Design one folding blade for a two-blade, 762 mm drone propeller that turns clockwise seen from above. The pair should lift 6.2 kg at about 2,500 rpm with no more than 2.6 N m, and 14 kg at 3,840 rpm with no more than 5.2 N m.

The blade swings on a vertical 8 mm steel pin, 38 mm from the rotor's axis. Washers of 22 mm leave it 8 mm of height there. A 9 mm post stands 16.5 mm inboard of the pin, and the blade must stop against it after swinging 97° either way. Spin alone throws it straight. The drone's anticlockwise propellers have the same hub, pin and post.

It flies in rain, from -20 to 50 °C, and must not change shape or balance with damp. Volunteers replace blades often, so a low price counts. 2,400 a year.

A blade that is replaced often and mustn't take up water points to a moulding in PPS with 40% glass. It is stiff and comes out of the tool alike every time, which helps balance.

From the pin it is 343 mm long. Seen from above, the chord grows to 65 mm at 78 mm out (about 70 along the sloping section) and narrows to 11 at the tip, while the thickness, measured upright, falls from 4.5 to 1.2 mm. The twist follows a 241 mm pitch with 5° added, which sets the chord at about 12.5° at three quarters of the radius. Camber, upright too, is 5.5% of the width seen from above. Lift and torque are still to be measured.

The root is an eye 23 mm across and 8 high. I estimate the blade's pull at 1,870 N at full speed; beside the bore there are 104 mm², so 18 MPa on average and perhaps 54 at the edge. A ring groove from each face avoids a thick lump, and follows the stress round the bore. Two shoulders, just outboard of the pin's centre, meet the post at 97°.

The eye is alike on both faces and the hub serves both hands, so the blade also fits upside down, where it loses most of its lift, and on an anticlockwise hub, where it pushes the drone down. The shank's upper face therefore reads "CW TOP" in raised letters, 5 mm high and 0.3 mm proud, between 21 and 44 mm from the pin. They warn of a wrong fit but can't prevent it. I'm asking the pod's designer to paint "CW" or "CCW", 6 mm high, on the side of each pod below its motor, and the anticlockwise blade's designer for "CCW TOP" in letters like these.

The model, in CadQuery:

```python
"""Blade CW. The origin is on the pin's axis, halfway up the eye; +x runs to the tip and +z is up."""

import math
import cadquery as cq

INCH = 25.4
PROP_R, PROP_PITCH = 15 * INCH, 9.5 * INCH
CAMBER, CHORD_ANGLE = 0.055, 5
BLADE_X, POST_X, POST_D = 38, 21.5, 9
ROOT_R, ROOT_T, BLADE_PIN = 11.5, 8, 8
ROOT_HEEL = 11.1  # the flat where the gate is cut off
EYE_GROOVE_R, EYE_GROOVE_W, EYE_WEB = 8.5, 1.6, 3.6
SHOULDER_R, SHOULDER_X, SHOULDER_T, BLADE_SWING = 17.5, 14, 4.5, 97  # a shoulder meets the hub's post when the blade has swung this far either way
BLADE_ROWS = [(0, 10.5, -10.5, 5.7, 0, 0), (14, 11, -11.5, 5.6, 0, 0), (30, 13, -19, 5.3, 0.8, 0.3), (52, 17, -35, 4.8, 3.5, 0.8), (78, 19, -46, 4.5, 5.5, 1), (110, 20, -44, 4.2, 6.5, 1),
              (160, 18, -37, 3.7, 7, 1), (220, 16, -27, 3, 8, 1), (285, 11, -19, 2.2, 9, 1), (328, 6, -14, 1.6, 9.7, 1), (PROP_R - BLADE_X, 0, -11, 1.2, 10, 1)]
# "CW TOP", read from above: the letters' outlines, the holes in O and P, and how far they stand proud
LETTERS = [[(21, 0), (24, 0), (24, 1), (22, 1), (22, 4), (24, 4), (24, 5), (21, 5)],
           [(26, 0), (27, 0), (27.5, 2.2), (28, 0), (29, 0), (30, 5), (29, 5), (28.4, 2), (27.9, 4), (27.1, 4), (26.6, 2), (26, 5), (25, 5)],
           [(34, 0), (35, 0), (35, 4), (36, 4), (36, 5), (33, 5), (33, 4), (34, 4)],
           [(37, 0), (40, 0), (40, 5), (37, 5)],
           [(41, 0), (42, 0), (42, 2), (44, 2), (44, 5), (41, 5)]]
LETTER_HOLES = [[(38, 1), (39, 1), (39, 4), (38, 4)], [(42, 3), (43, 3), (43, 4), (42, 4)]]
LETTER_RISE = 0.3


def tan(angle):
    return math.tan(math.radians(angle))


def polar(r, angle):
    return r * math.cos(math.radians(angle)), r * math.sin(math.radians(angle))


def lathe(outline):
    """A solid of revolution: (radius, height) about Z."""
    return cq.Workplane("XZ").polyline(outline).close().revolve(360, (0, 0), (0, 1))


def blade_stations(count=26):
    """The rows, eased into evenly spaced stations that never overshoot them."""
    rows = BLADE_ROWS
    rates = [[(v - u) / (b[0] - a[0]) for u, v in zip(a, b)] for a, b in zip(rows, rows[1:])]
    slopes = [rates[0], *([2 * p * q / (p + q) if p * q > 0 else 0 for p, q in zip(a, b)] for a, b in zip(rates, rates[1:])), rates[-1]]
    stations = []
    for i in range(count):
        x = rows[-1][0] * i / (count - 1)
        k = max(n for n in range(len(rows) - 1) if rows[n][0] <= x)
        h = rows[k + 1][0] - rows[k][0]
        t = (x - rows[k][0]) / h
        stations.append([(1 + 2 * t) * (1 - t) ** 2 * a + t * (1 - t) ** 2 * h * p + t * t * (3 - 2 * t) * b + t * t * (t - 1) * h * q for a, b, p, q in zip(rows[k], rows[k + 1], slopes[k], slopes[k + 1])])
    return stations


def camber_point(station, s, hand):
    """The point of the mean line at the share s of the chord, from the leading edge."""
    x, lead, trail, _, rise, share = station
    y = lead + (trail - lead) * s
    slope = PROP_PITCH / (2 * math.pi * (x + BLADE_X)) + tan(CHORD_ANGLE)
    return cq.Vector(x, hand * y, rise + share * (y * slope + 4 * CAMBER * (lead - trail) * s * (1 - s)))


def aerofoil(station, hand):
    """A cambered section with a blunt trailing edge, which fills out into a flat shank at the root."""
    thick, share = station[3], station[5]

    def half(s):
        wing = 5 * (0.2969 * math.sqrt(s) - 0.126 * s - 0.3516 * s ** 2 + 0.2843 * s ** 3 - 0.1036 * s ** 4)
        return thick * (share * wing + (1 - share) * 0.5 * (1 - abs(2 * s - 1) ** 3) ** 0.5) * (1 - 0.7 / thick * s) + 0.35 * s

    steps = [(1 - math.cos(math.pi * k / 9)) / 2 for k in range(10)]
    points = [camber_point(station, s, hand) + cq.Vector(0, 0, side * half(s)) for side, run in ((1, steps[::-1]), (-1, steps[1:])) for s in run]
    return cq.Wire.assembleEdges([cq.Edge.makeSpline(points, parameters=list(range(len(points)))), cq.Edge.makeLine(points[-1], points[0])])


def blade_shoulders():
    """Their backs lie on the lines that touch the hub's post at each end of the swing."""
    x, y = polar(SHOULDER_R, 180 - BLADE_SWING - math.degrees(math.asin(POST_D / 2 / (BLADE_X - POST_X))))
    plan = (
        cq.Sketch()
        .polygon([(0, 0), (x, -y), (SHOULDER_X, 1 - y), (SHOULDER_X, y - 1), (x, y), (0, 0)])
        .vertices(">X")
        .fillet(2.5)
        .reset()
    )
    return cq.Workplane("XY").placeSketch(plan).extrude(SHOULDER_T / 2, both=True, taper=1)


def blade_letters(wing):
    """They start inside the shank and follow its upper face."""
    letters = cq.Workplane("XY", origin=(0, 0, 2))
    for outline in LETTERS + LETTER_HOLES:
        letters = letters.polyline(outline).close()
    return letters.extrude(8).intersect(cq.Workplane(obj=wing.moved(cq.Location((0, 0, LETTER_RISE)))))


hand = -1

wing, shoulders = cq.Solid.makeLoft([aerofoil(station, hand) for station in blade_stations()]), blade_shoulders()
r, bore, t = ROOT_R, BLADE_PIN / 2 + 0.1, ROOT_T / 2
inner, outer = EYE_GROOVE_R - EYE_GROOVE_W / 2, EYE_GROOVE_R + EYE_GROOVE_W / 2
groove = lathe([(inner, t), (inner + 0.1, EYE_WEB / 2), (outer - 0.1, EYE_WEB / 2), (outer, t)])
eye = lathe([(0, -t), (r - 0.1, -t), (r, 0), (r - 0.1, t), (0, t)]).rotate((0, 0, 0), (0, 0, 1), 180)
heel = (
    cq.Workplane("XZ")
    .polyline([(-r, -t), (0.05 - ROOT_HEEL, -t), (-ROOT_HEEL, 0), (0.05 - ROOT_HEEL, t), (-r, t), (-2 * r, 0)])
    .close()
    .extrude(r, both=True)
)
pin_hole = lathe([(0, -t), (bore + 0.05, -t), (bore, 0), (bore + 0.05, t), (0, t)]).rotate((0, 0, 0), (0, 0, 1), 180)

# The eye is cored by a ring from each face, along its stress: the blade's 1870 N at 3840 rpm give 54 MPa beside the bore, a third of what it bears at 50 C
result = (
    eye.union(shoulders)
    .union(cq.Workplane(obj=wing))
    .cut(heel)
    .cut(pin_hole)
    .cut(groove)
    .cut(groove.rotate((0, 0, 0), (0, 1, 0), 180))
    .union(blade_letters(wing))  # the eye fits either way up and on either hand's hub
)
```
